- This bracket links two drives in the left hip of a 55 kg walking robot: the one that rolls the leg sideways and the one that turns it about the vertical.
- Datum: the vertical turning axis at the height of the roll axis. x forward, y outward, z up.
- Roll drive: its output ends in a plane at x = -60, centred on y = -12, z = 0. A 48 mm boss stands 1.5 mm proud, with six M5 threads on a 38 mm circle and a 2.5 mm dowel at the top of the same circle, midway between two threads.
- Turning drive: bearing outer ring 80 x 13, from z = -36 to -49, abutment 73 mm or wider. A 94 mm flange lands at z = -38 and covers the ring's top 2 mm; it has 24 holes for M3 on an 87 mm circle. The drive's 80 mm body rises above it.
- The next link turns below z = -53.
- The pelvis plate, which holds the roll drive, has its front face at x = -61. The bracket swings in front of it.
- Load: 263 N·m of tilt between the drives.
- Indoors; 10 a year.

Two faces at right angles, each with a precise seat, call for one stiff piece. I mill it from 7075-T6.

The level plate is 14 mm thick, from z = -38 to -52, and clears the turning link by 1 mm. Its 80 mm bore is 10.97 deep for 11 mm of bearing ring, so the drive's flange clamps the ring by 0.03 mm. A 3 mm lip with a 73 mm bore carries the ring. The rim is 94 mm across, which leaves 2 mm of wall on both sides of the 24 M3 threads.

The upright is 60 wide and 12 thick. At 263 N·m its nominal bending stress is 263,000 / (60 × 12² / 6) = 183 MPa, against a yield near 500. The drive's flange passes 1 mm in front of it. The stress is highest in the corner below, and if that were sharp, a crack would start there. So it has a 0.8 mm fillet, which ends 0.2 mm short of the flange. With a notch factor near 2.2 the full load then peaks at about 2.2 × 183 = 400 MPa. The corner bears that now and then but not at every step, so it is still the place to watch. The M5 heads sink 7 mm and leave a 3.5 mm grip. Two rows of shallow holes run round the front rim.

The part in FreeCAD (millimetres):

```python
"""Left hip bracket."""

import math

import FreeCAD as App
import Part
from FreeCAD import Vector

HIP_OUT = 12
CLEAR = {2: 2.4, 2.5: 2.9, 3: 3.4, 4: 4.5, 5: 5.5, 6: 6.6, 8: 9}
SINK = {2: 4.2, 2.5: 4.8, 3: 6, 4: 7.5, 5: 9, 6: 11}
LEAD_IN = 0.4
NIP = 0.03  # each ring of an output bearing is clamped in a room so much shorter than itself
DOWEL_SLIP = 2.55

HIP_PLATE = 7  # how far the bracket that holds it reaches beyond z = 0
HIP_MOUNT = (87, 24, 3)  # bolt circle, count, thread
HIP_BEARING = (50, 80, 13)
HIP_FLANGE = 48
HIP_OUTPUT = (38, 5, 3.5)  # bolt circle, thread, grip
HIP_LINK = HIP_PLATE + 1
HIP_PILOT = HIP_PLATE + 2.5
HIP_FLOOR = -9
HIP_SHOULDERS = (56, 73)
HIP_RIM_D = 94
HIP_RIM_Z = (-7, -13)
ROLL_DRIVE_X = -68
YAW_DRIVE_Z = -45


def polar(radius, angle):
    return radius * math.cos(math.radians(angle)), radius * math.sin(math.radians(angle))


def ring_of(circle, count):
    """Spots on a bolt circle; they straddle the x axis."""
    return [polar(circle / 2, 180 / count + k * 360 / count) for k in range(count)]


def line(a, b):
    return Part.LineSegment(a, b).toShape()


def arc(center, radius, a, b):
    """The shorter arc between the directions a and b from its center."""
    a, b = Vector(a).normalize(), Vector(b).normalize()
    middle = (a + b).normalize()
    return Part.Arc(center + a * radius, center + middle * radius, center + b * radius).toShape()


def holes(d, start, end, spots, at):
    return [
        Part.makeCylinder(d / 2, end - start, Vector(u, v, start)).transformed(at.toMatrix())
        for u, v in spots
    ]


def seat(d, mouth, floor, at):
    """A bore with a lead-in at its mouth."""
    lead = Part.makeCone(d / 2 + LEAD_IN, d / 2, LEAD_IN, Vector(0, 0, mouth))
    bore = Part.makeCylinder(d / 2, floor - mouth - LEAD_IN, Vector(0, 0, mouth + LEAD_IN))
    return [lead.fuse(bore).transformed(at.toMatrix())]


def counterbores(size, start, head, end, spots, at):
    return holes(CLEAR[size], start, head, spots, at) + holes(SINK[size], head, end, spots, at)


def radial(d, depth, radius, angle, z):
    """A hole into a cylinder about z."""
    x, y = polar(radius - depth, angle)
    return Part.makeCylinder(d / 2, depth + 0.5, Vector(x, y, z), Vector(*polar(1, angle), 0))


def hip_seat(at):
    """In a bracket: the seat of a hip bearing with its shoulder, and the threads for the gear housing's flange."""
    circle, count, thread = HIP_MOUNT
    return (
        seat(HIP_BEARING[1], HIP_RIM_Z[0], HIP_FLOOR + HIP_BEARING[2] - NIP, at)
        + holes(HIP_SHOULDERS[1], 0, HIP_PLATE, [(0, 0)], at)
        + holes(thread, HIP_RIM_Z[0], HIP_RIM_Z[0] + 9, ring_of(circle, count), at)
    )


def output_seat(at, end):
    """In a link: the pilot for the output flange, screw holes and dowel holes, up to z = end of the drive."""
    circle, size, grip = HIP_OUTPUT
    return (
        seat(HIP_FLANGE, HIP_LINK, HIP_PILOT, at)
        + counterbores(size, HIP_PILOT, HIP_PILOT + grip, end, ring_of(circle, 6), at)
        + holes(DOWEL_SLIP, HIP_PILOT, end, [(circle / 2, 0)], at)
    )


# The drives' outputs point to +x and to -z
ROLL_SEAT = App.Placement(Vector(ROLL_DRIVE_X, -HIP_OUT, 0), App.Rotation(Vector(1, 0, 1), 180))
YAW_SEAT = App.Placement(Vector(0, 0, YAW_DRIVE_Z), App.Rotation(Vector(1, 0, 0), 180))


def collar_face(radius, rear, inner, outer, z, r):
    """A disc and the foot of the upright, with the cutter's radius r in both inside corners."""
    reach = radius + r
    c1 = Vector(-math.sqrt(reach**2 - (inner - r) ** 2), inner - r, 0)
    c2 = Vector(-math.sqrt(reach**2 - (outer + r) ** 2), outer + r, 0)
    p1, p2 = c1 * (radius / reach), c2 * (radius / reach)
    a, b = Vector(rear, inner, 0), Vector(rear, outer, 0)
    wire = Part.Wire([
        line(a, Vector(c1.x, inner, 0)),
        arc(c1, r, Vector(0, 1, 0), c1 * -1),
        Part.Arc(p1, Vector(radius, 0, 0), p2).toShape(),
        arc(c2, r, c2 * -1, Vector(0, -1, 0)),
        line(Vector(c2.x, outer, 0), b),
        line(b, a),
    ])
    wire.translate(Vector(0, 0, z))
    return Part.Face(wire)


def make_left_hip_bracket():
    """From the roll drive's output to the yaw drive's face."""
    rear, bottom, collar = ROLL_DRIVE_X + HIP_LINK, YAW_DRIVE_Z - HIP_PLATE, YAW_DRIVE_Z - HIP_RIM_Z[0]
    inner, outer, radius = -HIP_OUT - 30, -HIP_OUT + 30, HIP_RIM_D / 2

    base = collar_face(radius, rear, inner, outer, bottom, 11).extrude(Vector(0, 0, collar - bottom))

    upright = Part.makeBox(12, outer - inner, 30 - bottom, Vector(rear, inner, bottom))
    top_corners = [e for e in upright.Edges if e.BoundBox.ZMin > 29 and e.BoundBox.XLength > 11]
    upright = upright.makeFillet(29, top_corners)

    # The fillet under the upright ends 0.2 short of the drive's flange
    front = rear + 12
    corners = [
        Vector(front, inner, collar + 0.8),
        Vector(front, inner, collar + 1),
        Vector(front - 1, inner, collar + 1),
        Vector(front - 1, inner, collar - 1),
        Vector(front + 1, inner, collar - 1),
        Vector(front + 1, inner, collar),
        Vector(front + 0.8, inner, collar),
    ]
    edges = [line(a, b) for a, b in zip(corners, corners[1:])]
    edges.append(arc(Vector(front + 0.8, inner, collar + 0.8), 0.8, Vector(0, 0, -1), Vector(-1, 0, 0)))
    fillet = Part.Face(Part.Wire(edges)).extrude(Vector(0, outer - inner, 0))

    part = base.multiFuse([upright, fillet]).removeSplitter()

    cutters = hip_seat(YAW_SEAT) + output_seat(ROLL_SEAT, HIP_LINK + 12)
    for angle in range(-90, 91, 30):
        cutters.append(radial(3.5, 3, radius, angle, collar - 3.5))
        cutters.append(radial(3.2, 3, radius, angle, bottom + 3.5))
    return part.cut(cutters).removeSplitter()


result = make_left_hip_bracket()
Part.show(result)
```
